The rear of a servo motor needs a closed, IP65 lid over its encoder, 46 mm across and 20.4 mm high with its lead, that also carries the encoder socket. From the rim plane on the bracket (59.4 mm square, corners recessed): four M3 × 10 screws at 26.3 and 16 mm from the centre lines hold it, four other screw heads at the mirrored places stand 3.3 mm high, and the top of a 2 mm gasket lies 0.2 mm below the rim in a channel. The channel's outer wall stands 28.5 mm from the centre lines, and steps in to 21.6 and 11.3 mm round each of the eight screws and to 18 mm at the corners. The socket faces sideways, 9 mm off centre and 11.5 mm up, with a 21 × 19 mm base, a 15.1 × 12.6 mm neck 13.35 mm up and two M2 inserts 18.4 by 18 mm apart; M5 screws with 8.5 mm heads must still pass the corners, 24.75 mm from both centre lines. The height limit is 35 mm, the yearly need 60,000.

Glass-filled V0 PBT is stiff when warm and does not feed a fire from the boards. Moulding gives all the screw steps at once, with half a degree of draft and one slide for the socket side.

The walls are 2.4 mm and the cover is 24 mm high, which leaves 1.2 mm over the lead. Its outline steps in round every screw, yet clears the 46 mm boards by about 1.7 mm. A lip reaches 0.6 mm below the rim and squeezes the gasket.

The cover screws stand on ledges 4.5 mm high, so an M3 × 10 with washers enters the bracket by 4.2 mm. Ears from 4.7 mm up guard three of the other heads, and the socket's deck bridges the fourth. The deck is flat, 31.9 mm from the axis, with a window for the neck and two holes for the inserts. Its underside slopes away from the corner, so the M5 head passes. Two prongs in the roof hold the lead off the rim.

The model, in build123d:

```python
"""Encoder cover."""

import math
from build123d import *

FRAME = 60
COVER_Z = 74.5
BACK_Z = 98.5
FLAT_W = 39  # a side of the body, between two corner recesses
RECESS_R = 5.3
EDGE_R = 0.6
RIM_INSET = 0.3  # bracket and cover lie this far inside the body's rear outline
DRAFT = 0.5
SMALL_DRAFT = 1
SCREW_OUT, SCREW_ASIDE = 26.3, 16  # each side has one tie screw and one cover screw, mirrored
TIE_HOLE = 3.4
INSERT_D = 3
TRAY_INSET = 1.2
COVER_H = BACK_Z - COVER_Z
COVER_FLAT_W, COVER_STEP, COVER_STEP_R = 25, 22.8, 3.4
COVER_WALL = 2.4
COVER_EDGE_R = 0.4
LEDGE_H, EAR_FROM, EAR_T, LEDGE_EDGE_R = 4.5, 4.7, 3, 0.3
NOTCH, NOTCH_ON_FLAT, NOTCH_IN_RECESS = (0.8, 0.8, 0.5), 14.6, 25  # in the rim, on both sides of each ledge
LIP_H, LIP_PLAY = 0.6, 0.25  # squeezes the gasket by a fifth
DECK_X0, DECK_X1, DECK_Y = -3.7, 21, 31.9
DECK_EAVES_Y, DECK_EAVES_H, DECK_BRIDGE_Y = 28.2, 1.5, 29.9
SIGNAL_X, SIGNAL_Z = 9, 86
WINDOW_W, WINDOW_FROM, WINDOW_TO, WINDOW_R, WINDOW_FLOOR_Y = 15.4, 6.9, 19.8, 2.5, 19
SIGNAL_INSERTS, INSERT_HOLE_DEEP = (18.4, 18), 3.3  # for the plug's screws
GATE_MARK_D, GATE_MARK_DEEP = 2.4, 0.3
LEAD_WIRES = 6
LEAD_WIRE_D = 0.7
LOOP_Y = 10
FORK, FORK_X = (3, 1.2, 3.6), -2  # two prongs in the cover's roof, which hold the lead
BELOW = (Align.CENTER, Align.CENTER, Align.MAX)
ABOVE = (Align.CENTER, Align.CENTER, Align.MIN)


def tan(angle):
    return math.tan(math.radians(angle))


def pinwheel(x, y):
    return [(x, y), (-y, x), (-x, -y), (y, -x)]


def level(z):
    return Plane.XY.offset(z)


def upright(x, y, z):
    """A plane on the socket side: its normal is +y, its x the motor's."""
    return Plane(origin=(x, y, z), x_dir=(1, 0, 0), z_dir=(0, 1, 0))


TIE_SCREWS = pinwheel(SCREW_ASIDE, SCREW_OUT)
COVER_SCREWS = pinwheel(SCREW_OUT, SCREW_ASIDE)
SIGNAL_INSERT_SPOTS = [(SIGNAL_X + a * SIGNAL_INSERTS[0] / 2, SIGNAL_Z + a * SIGNAL_INSERTS[1] / 2) for a in (-1, 1)]


def cross_outline(inset=0):
    """The motor's section: a square with a recess over each mounting screw."""
    half, arm = FRAME / 2 - inset, FLAT_W / 2 - inset
    with BuildSketch() as outline:
        Rectangle(2 * half, 2 * half)
        with Locations(*pinwheel(arm + half / 2, arm + half / 2)):
            RectangleRounded(half, half, RECESS_R + inset, mode=Mode.SUBTRACT)
        fillet([v for v in outline.vertices() if max(abs(v.X), abs(v.Y)) > half - 0.01], EDGE_R)
    return outline.sketch


def stepped_outline(inset=0):
    """The cover's section: the same, with a further recess over each of the eight screws."""
    half, arm = FRAME / 2 - RIM_INSET - inset, FLAT_W / 2 - RIM_INSET - inset
    flat, step = COVER_FLAT_W / 2 - inset, COVER_STEP - inset
    with BuildSketch() as outline:
        Rectangle(2 * half, 2 * half)
        with Locations(*pinwheel(arm + half / 2, arm + half / 2)):
            RectangleRounded(half, half, RECESS_R + RIM_INSET + inset, mode=Mode.SUBTRACT)
        with Locations(*pinwheel(step + half / 2, flat + half / 2), *pinwheel(flat + half / 2, step + half / 2)):
            RectangleRounded(half, half, COVER_STEP_R + inset, mode=Mode.SUBTRACT)
        tips = [v for v in outline.vertices() if max(abs(v.X), abs(v.Y)) > half - 0.01]
        shoulders = [v for v in outline.vertices() if min(abs(v.X), abs(v.Y)) > arm]
        fillet(tips + shoulders, EDGE_R)
    return outline.sketch


def drafted(sketch, amount, angle):
    """A sketch extruded with sides that lean inward."""
    base = Plane(sketch.faces()[0])
    with BuildPart() as prism:
        extrude(sketch, amount=amount)
        sides = [f for f in prism.faces() if abs(f.normal_at().dot(base.z_dir)) < 0.5]
        draft(sides, base, math.copysign(angle, amount))
    return prism.part


WINDOW_Z = (WINDOW_FROM + WINDOW_TO) / 2
NOTCH_SPOTS = [*pinwheel(FRAME / 2 - RIM_INSET - NOTCH[0] / 4, NOTCH_ON_FLAT), *pinwheel(NOTCH_IN_RECESS, FLAT_W / 2 - RIM_INSET - NOTCH[1] / 4)]


def screw_recess(x, y, z):
    """The recess round the screw at x, y, as it is at that height of the cover."""
    size, sink = FLAT_W / 2, z * tan(DRAFT)
    near = [COVER_STEP if abs(v) == SCREW_OUT else COVER_FLAT_W / 2 for v in (x, y)]
    with BuildSketch(level(z)) as recess:
        with Locations(tuple(math.copysign(n - sink + size / 2, v) for n, v in zip(near, (x, y)))):
            RectangleRounded(size, size, COVER_STEP_R + sink)
    return recess.sketch


def bridged_recess():
    """The recess of the tie screw that lies under the socket's deck."""
    with BuildSketch() as recess:
        with Locations((COVER_FLAT_W / 2, COVER_STEP)):
            RectangleRounded(FLAT_W / 2, DECK_BRIDGE_Y - COVER_STEP, COVER_STEP_R - EDGE_R, align=(Align.MIN, Align.MIN))
    return recess.sketch


def cover_window(inset=0):
    with BuildSketch(upright(SIGNAL_X, DECK_Y, WINDOW_Z)) as window:
        RectangleRounded(WINDOW_W - 2 * inset, WINDOW_TO - WINDOW_FROM - 2 * inset, WINDOW_R - inset)
    return window.sketch


def cover_room(wall=COVER_WALL):
    with BuildPart() as room:
        add(drafted(level(-LIP_H) * stepped_outline(wall), LIP_H + COVER_H - wall, DRAFT))
        fillet(room.faces().sort_by(Axis.Z)[-1].edges(), EDGE_R / 2)
    return room.part


def lead_fork():
    """The lead is pushed between these before the cover goes on, which keeps it off the rim and the boards."""
    with BuildPart() as fork:
        with BuildSketch(level(COVER_H - COVER_WALL)):
            with Locations((FORK_X, LOOP_Y)), GridLocations(0, LEAD_WIRES / 2 * LEAD_WIRE_D + FORK[1], 1, 2):
                SlotOverall(*FORK[:2])
        extrude(amount=-FORK[2], taper=SMALL_DRAFT)
    return fork.part


arm = FLAT_W / 2 - RIM_INSET
eaves = DECK_X1 - arm
with BuildPart() as cover:
    add(drafted(cross_outline(RIM_INSET), COVER_H, DRAFT))
    for x, y in COVER_SCREWS:  # leaves a ledge for the screw
        extrude(screw_recess(x, y, COVER_H), amount=LEDGE_H - COVER_H, taper=DRAFT, mode=Mode.SUBTRACT)
    for x, y in TIE_SCREWS[1:]:  # leaves an ear that guards the screw
        extrude(screw_recess(x, y, COVER_H), amount=EAR_FROM + EAR_T - COVER_H, taper=DRAFT, mode=Mode.SUBTRACT)
        extrude(screw_recess(x, y, 0), amount=EAR_FROM, taper=DRAFT, mode=Mode.SUBTRACT)
    with BuildSketch():  # the socket's deck, with eaves over the corner recess
        low = DECK_EAVES_Y - 2 * DECK_EAVES_H
        Polygon((DECK_X0, low), (arm - eaves, low), (DECK_X1, DECK_EAVES_Y), (DECK_X1, DECK_Y + 1), (DECK_X0, DECK_Y + 1), align=None)
    extrude(amount=COVER_H, taper=DRAFT)
    extrude(bridged_recess(), amount=EAR_FROM, taper=DRAFT, mode=Mode.SUBTRACT)
    fillet(cover.faces().sort_by(Axis.Z)[-1].edges(), COVER_EDGE_R)
    for height in (LEDGE_H, EAR_FROM + EAR_T):
        fillet([e for e in cover.edges().filter_by_position(Axis.Z, height - 0.01, height + 0.01) if not e.is_interior], LEDGE_EDGE_R)
    split(bisect_by=upright(0, DECK_Y, 0), keep=Keep.BOTTOM)
    with Locations(*NOTCH_SPOTS):
        Box(*NOTCH, align=ABOVE, mode=Mode.SUBTRACT)
    extrude(stepped_outline(TRAY_INSET + LIP_PLAY), amount=-LIP_H)
    add(cover_room(), mode=Mode.SUBTRACT)
    add(lead_fork())
    add(drafted(cover_window(), WINDOW_FLOOR_Y - DECK_Y, DRAFT), mode=Mode.SUBTRACT)
    with Locations(*[upright(x, DECK_Y, z - COVER_Z) for x, z in SIGNAL_INSERT_SPOTS]):
        Cylinder(INSERT_D / 2, INSERT_HOLE_DEEP, align=BELOW, mode=Mode.SUBTRACT)
    with BuildSketch():
        with Locations(*COVER_SCREWS):
            Circle(TIE_HOLE / 2)
    extrude(amount=LEDGE_H, taper=SMALL_DRAFT, mode=Mode.SUBTRACT)
    with Locations((0, 0, COVER_H)):
        Cylinder(GATE_MARK_D / 2, GATE_MARK_DEEP, align=BELOW, mode=Mode.SUBTRACT)

result = cover.part
```
